Each mast post of a forklift truck is a rail with a cable duct welded to its outside. The duct's front is still open, and this part closes it.

- The rail's outer face and the duct's side plate stand parallel, 19.05 mm apart. Their front edges are level; take these as datum.
- The duct starts on the wheel housing, 305 mm above the floor, and ends under a cap at 1,995.5 mm.
- Lamp leads come down through a 14 mm hole in the cap, centred 70 mm behind the front edges. Their way must stay free.
- The part is welded to both neighbours, and should hold them at their distance meanwhile. The side plate is S355, the rail a hot-rolled mast channel of 25MnV5.
- It faces rain and knocks from loads.

Make 40 a year.

Square bar of 19.05 mm fits the gap as it comes from the stockist. It is sawn to 1,690.5 mm and needs no other work, where a strip cut from plate would take laser time for the same result.

The bar fills the gap from face to face, so it serves as the spacer against which rail and side plate are clamped for welding. Set level with their front edges, it reaches 19 mm back. The edge of the lead hole begins 63 mm back, so 44 mm stays free in front of it. A solid bar also takes a knock from a load that would dent thin sheet. The steel is S355, like the side plate, and it is painted with both neighbours. The rail's 25MnV5 holds more carbon and hardens beside a cold weld, so the seam on that side needs low-hydrogen wire and the preheat that the rail's maker gives.

CAD program (build123d, mm):

```python
"""Post front. x runs to the rear and is 85 at the datum edges; z is the height above the floor; y = 0 is the middle of the gap."""

from functools import cache
from build123d import *

T10 = 9.53
T19 = 19.05
HOUSING_TOP = 305
MAST_X = 85
POST_TOP = 2005
RAIL_TOP = POST_TOP - T10


def wide(half, centre=0):
    return centre - half, centre + half


def span(start, length):
    return start, start + length


def block(x, y, z, mode=Mode.ADD):
    with Locations((sum(x) / 2, sum(y) / 2, sum(z) / 2)):
        Box(abs(x[1] - x[0]), abs(y[1] - y[0]), abs(z[1] - z[0]), mode=mode)


@cache
def make_post_front():
    with BuildPart() as strip:
        block(span(MAST_X, T19), wide(T19 / 2), (HOUSING_TOP, RAIL_TOP))
    return strip.part


result = make_post_front()
```
